Wet ropes wind on a drum inside a box full of electrics, and this part forms the roof and front of the enclosure that keeps them apart. From the drum's axis: the flanges reach 37.5 mm; a 20 mm roller turns 46 mm above; the floor lies 45 mm below. Two end plates, 144 mm apart inside, reach 41 mm to front and rear and 59 mm up. A rear wall and the floor are separate sheets. A power supply stands 42.5 mm in front. An earth bar is fixed on the roof by two 4.2 mm tapping screws, 28 mm ahead of the axis and 6 and 60 mm to one side of the middle. 300 a year.

The earth bar lies above and the power supply in front, so the edge between roof and front should have no seam. One sheet of 1.5 mm DC01 with a single bend does that: an 82 mm roof and a 104 mm front, 144 mm long, to fit between the end plates.

Room sets the thickness. The front's inner face lies 39.5 mm from the axis, 2 mm clear of the flanges, and its outer face is 1.5 mm from the power supply. Under the roof, 1.5 mm is left above the roller.

The two 3.3 mm holes in the roof are pilots for the earth bar's tapping screws, so no nut is needed inside the wet space. The screws fill them.

The sheet is cut by laser, bent, and welded to end plates, rear wall and floor. The powder coat comes last, with the earth bar's seat masked for contact.

CAD program (build123d, mm):

```python
"""Drum hood."""

from build123d import *

UP = (0, 0, 1)
REAR = (1, 0, 0)
FAR = (0, 1, 0)
SIDES = (-1, 1)  # near, far
HANGING = (Align.CENTER, Align.CENTER, Align.MAX)
PILOT = 3.3  # for 4.2 tapping screws
LOWER_RAIL_TOP = 777
FLOOR = LOWER_RAIL_TOP
DRUM_X, DRUM_Z = 274, 822
BAY_W, BAY_L, BAY_TOP = 82, 144, 881  # the drum's welded bay opens only downward, which keeps the wet ropes from the electrics
HOOD_T = 1.5
EARTH_BAR_AT = (246, -33)
EARTH_BAR_SCREWS = 54


def at(x, y, z, way=UP, across=None):
    """Puts a piece's origin at x, y, z, its z along way and its x along across."""
    return Plane((x, y, z), x_dir=across or (REAR if abs(way[0]) < 0.5 else FAR), z_dir=way).location


def bent_section(plane, t, *points):
    """Sheet bent at a radius of one thickness. The points run anticlockwise along its outer face."""
    with BuildSketch(plane, mode=Mode.PRIVATE) as section:
        with BuildLine():
            FilletPolyline(*points, radius=2 * t)
            offset(amount=t, side=Side.LEFT)
        make_face()
    return section.sketch


def drill(d, depth, *places):
    """Holes that go in from each place, against its z."""
    with Locations(*places):
        Cylinder(d / 2, depth, align=HANGING, mode=Mode.SUBTRACT)


EARTH_BAR_SCREW_AT = [(EARTH_BAR_AT[0], EARTH_BAR_AT[1] + s * EARTH_BAR_SCREWS / 2) for s in SIDES]
BAY_FOOT, BAY_ROOF = FLOOR - DRUM_Z, BAY_TOP - DRUM_Z
HOOD_SECTION = [(BAY_W / 2, BAY_ROOF), (-BAY_W / 2, BAY_ROOF), (-BAY_W / 2, BAY_FOOT)]

with BuildPart() as hood:
    extrude(bent_section(Plane.XZ, HOOD_T, *HOOD_SECTION), BAY_L / 2, both=True)
    drill(PILOT, HOOD_T, *[at(x - DRUM_X, y, BAY_ROOF) for x, y in EARTH_BAR_SCREW_AT])

result = hood.part
```
